We need the wall between the mast and the battery bay of a pallet stacker, 200 a year. Datum: truck centre line (y), floor (z), and the wall's front face.

- The frame runs from z = 28 to 855. Its side plates hold the wall's edges at y = ±395.
- Two mast ties lie against the front. Each has M12 threads at y = ±335, at z = 220 and 805; the bolts come from behind. With full load, each upper bolt pulls forward with 8 kN.
- A clear guard is screwed on from behind, with M6 at y = ±90 and ±270, z = 835.
- Hydraulic valves with 22 mm hexagons pass through at y = ±365, z = 113.
- A cable sleeve for a 36 mm hole sits at y = 140, z = 108, and an M16 x 1.5 cable coupler at y = 185, z = 108.
- The battery stands 21 mm behind the front face. Indoor use.

The wall has to hold the mast back and let oil and signals through. One flat plate does both, laser cut and then tapped.

The upper bolts settle the steel. Each pulls 8 kN at 60 mm from the side plate, which is 480 N m. Spread over about 110 mm of height in a 10 mm plate, that bends it at 6 x 480,000 / (110 x 100) = 262 MPa. S235 would yield, so I take S355. At 10 mm the plate also leaves 11 mm to the battery.

The plate fills the frame, 790 x 827 mm, so its sides can be welded over their whole height. The tie bolts get 13.5 mm clearance holes. The guard's M6 and the coupler's M16 x 1.5 are tapped in the plate, which saves loose nuts in the narrow bay. The valve holes are 36 mm: a 22 mm hexagon is 25.4 mm over its corners, so about 5 mm stays free all round. The cable sleeve takes the same size.

The model, in build123d:

```python
"""Front wall."""

from build123d import *

X = Vector(1, 0, 0)
Y = Vector(0, 1, 0)
CUT = Mode.SUBTRACT


def grid(us, vs):
    return [(u, v) for u in us for v in vs]


def both(size):
    return (-size, size)


def shifted(points, du, dv):
    return [(u + du, v + dv) for u, v in points]


BELLY, BEAM_TOP, BODY_TOP = 28, 78, 855
BODY_Y, SIDE_T, WALL_T = 400, 5, 10
INNER_Y = BODY_Y - SIDE_T
OUTER_Y = 335
TIES_Z = (220, 805)
TIE_BOLTS = grid(both(OUTER_Y), [0])
GUARD_Z = BODY_TOP - 20
GUARD_SCREWS_Y = (-270, -90, 90, 270)
FOOT_T = 15
RAM_Y = 365
RAM_Z = BEAM_TOP + FOOT_T
PORT_Z = 20


def across(axis, height=0):
    """The sketch plane square to an axis: (y, z) across X, (x, z) across Y, (x, y) across Z."""
    return Pos(axis * height) * Location(Plane.YZ if axis == X else Plane.XZ if axis == Y else Plane.XY)


def outline(*corners):
    """A polygon; a third number rounds that corner."""
    with BuildSketch() as sketch:
        Polygon(*[corner[:2] for corner in corners], align=None)
        for u, v, *radius in corners:
            if radius and radius[0]:
                fillet(sketch.vertices().sort_by_distance((u, v, 0))[0], radius[0])
    return sketch.sketch


def oblong(u0, u1, v0, v1, radius=0):
    return outline((u0, v0, radius), (u1, v0, radius), (u1, v1, radius), (u0, v1, radius))


def pad(sketch, axis, start, end, mode=Mode.ADD):
    extrude(across(axis, start) * sketch, amount=end - start, dir=axis, mode=mode)


def discs(diameter, points):
    with BuildSketch() as sketch:
        with Locations(*points):
            Circle(diameter / 2)
    return sketch.sketch


def boss(diameter, axis, start, end, points=((0, 0),), mode=Mode.ADD):
    pad(discs(diameter, points), axis, start, end, mode)


def holes(diameter, axis, start, end, points=((0, 0),)):
    boss(diameter, axis, start, end, points, CUT)


WALL_WAY = (140, 108)
COUPLER_AT = (185, 108)

with BuildPart() as wall:
    pad(oblong(-INNER_Y, INNER_Y, BELLY, BODY_TOP), X, 0, WALL_T)
    holes(13.5, X, 0, WALL_T, [p for z in TIES_Z for p in shifted(TIE_BOLTS, 0, z)])
    holes(6, X, 0, WALL_T, grid(GUARD_SCREWS_Y, [GUARD_Z]))
    holes(36, X, 0, WALL_T, [*grid(both(RAM_Y), [RAM_Z + PORT_Z]), WALL_WAY])
    holes(16, X, 0, WALL_T, [COUPLER_AT])

result = wall.part
```
